Hinge arm at the tip of a telescopic boom; one on each side carries the tilting head.

- Datum: the hinge axis, y forward, z up.
- The boom's side wall ends at y -180 and is flat from z -285 to -65.
- The hinge sits in a 120 mm round boss, bored after welding.
- The tilt cylinder's eye, 72 mm across, swings with the head on a radius of 201, from 30 to 130 degrees below forward. It reaches into the lug's plane.
- Loads: 134 kN from the tilt cylinder, shared by both lugs. A twist of 11.4 kN m also acts on the pair, whose centres are 180 apart.
- 80 a year.

The sweeping eye decides the shape. Below the hinge the lug must stay clear of it, so the plate is an arm above a deep throat with a foot behind. A throat radius of 60 leaves about 9 mm to the eye at the end of its sweep and still spares the plate a sharp corner.

The twist pulls one lug up and the other down with 11.4 / 0.18 = 63 kN. At the throat, 118 mm behind the hinge, the 20 mm plate is 182 deep and bends with 68 MPa. The cylinder adds 18 MPa. Sideways bending raises the radius to an estimated 226 MPa, still to be strain-gauged, against 345 for S355 of this thickness.

The foot laps the boom's wall by 230 mm, which gives the weld its length. The boss hole is 120.4, an easy slip for welding. Laser-cut and painted after welding.

The part in CadQuery (millimetres):

```python
"""Tip lug."""

import cadquery as cq

TIP_LUG_T = 20

# corners (y, z, radius)
CORNERS = [
    (-410, -280, 15),
    (-185, -280, 10),
    (-170, -100, 60),
    (85, -85, 80),
    (85, 85, 80),
    (-260, 85, 80),
    (-410, -70, 15),
]

part = cq.Workplane("YZ").polyline([(y, z) for y, z, _ in CORNERS]).close().extrude(TIP_LUG_T)
for y, z, radius in CORNERS:
    part = part.edges(cq.selectors.NearestToPointSelector((TIP_LUG_T / 2, y, z))).fillet(radius)

result = part.cut(cq.Workplane("YZ").circle(120.4 / 2).extrude(TIP_LUG_T))
```
